This hub ties a robot's tilting wrist housing to its gear wheel and carries a cross shaft inside. Distances run along the tilt axis from the wrist centre.

- Housing: face at 62, bore 48 mm, eight M5 threads on a 59 mm circle. Round them, an O-ring in a groove of the face, 68.5 to 73.5 mm across, keeps the oil in; the hub must cover it with a flat face.
- Roller bearing: inner ring 70 x 13 mm, from 74 to 87, clamped between hub and wheel.
- Shaft seal: runs on 80 mm, from 63 to 69.
- Gear wheel: web face at 84, bore 43 mm, centred in the roller bearing. Its eight screws go on into the housing.
- Cross shaft: two bearings, 35 mm outside and 11 mm wide, at 50 to 61 and 80 to 91, back to back, with a 19 mm thick spacer between them.

Torque is 62 N m rated and 150 N m peak. Everything runs in oil; 3,000 a year.

All the hub's working surfaces are round and share one axis, so it is turned from 42CrMo4, hardened on the seal track, and ground on track and bearing seats.

Outside, a 12 mm long spigot enters the housing. Then comes an 80 mm collar, which is both the seal's track and the shoulder for the roller bearing, and then the 70 mm bearing seat. The seat ends at 83.75, a quarter millimetre short of the wheel, so the screws clamp the bearing ring and not the hub. A 42 mm nose carries the outer cross-shaft bearing inside the wheel's bore.

Inside, a 30 mm land between two 35 mm seats keeps the outer rings 19 mm apart.

Eight 5.5 mm holes let the screws pass. They leave 2.75 mm under the bearing seat, the thinnest place. At about 10 kN each, and friction of 0.12 at 32 mm radius, the screws hold some 300 N m, twice the peak.

The part in FreeCAD (millimetres):

```python
"""J5 hub."""

import math
import FreeCAD as App
import Part
from FreeCAD import Vector

X, Y, Z = Vector(1, 0, 0), Vector(0, 1, 0), Vector(0, 0, 1)


def polar(radius, degrees):
    return radius * math.cos(math.radians(degrees)), radius * math.sin(math.radians(degrees))


def ring(d, count, first=0, z=0):
    return [Vector(*polar(d / 2, first + 360 * k / count), z) for k in range(count)]


def spun(points):
    """A solid of revolution from points (radius, z)."""
    corners = [Vector(r, 0, z) for r, z in points]
    return Part.Face(Part.makePolygon(corners + corners[:1])).revolve(Vector(0, 0, 0), Z, 360)


CLEARANCE = {3: 3.4, 4: 4.5, 5: 5.5, 6: 6.6, 8: 9, 10: 11, 12: 13.5, 16: 18}
SLIP = 0.04  # play of a spigot in its seat
NIP = 0.25
TILT_HUB_X = (26, 62)
CROSS_BEARING, CROSS_BEARING_X = (15, 35, 11), (50, 80)  # 7202 B, back to back
J5_WEB_X = (84, 95)  # the wheel's web is centred in the roller bearing

edge = 0.5  # the chamfer of the corners that stand out
start, end = CROSS_BEARING_X[0], 91
flange, shoulder, web = TILT_HUB_X[1], 74, J5_WEB_X[0] - NIP
spigot = (48 - SLIP) / 2
seat = CROSS_BEARING[1] / 2
low, high = start + CROSS_BEARING[2], CROSS_BEARING_X[1]

outer = [
    (spigot - edge, start), (spigot, start + edge), (spigot, flange),
    (40 - edge, flange), (40, flange + edge), (40, shoulder - edge), (40 - edge, shoulder),
    (35, shoulder), (35, web - edge), (35 - edge, web),
    (21, web), (21, end - edge), (21 - edge, end),
]
inner = [
    (seat + edge, start), (seat, start + edge), (seat, low),
    (15 + edge, low), (15, low + edge), (15, high - edge), (15 + edge, high),
    (seat, high), (seat, end - edge), (seat + edge, end),
]
hub = spun(outer + inner[::-1])

# clearance holes of the M5 screws, through the flange
holes = [Part.makeCylinder(CLEARANCE[5] / 2, web - flange + 2, p, Z) for p in ring(59, 8, 22.5, flange - 1)]

result = hub.cut(holes)
Part.show(result)
```
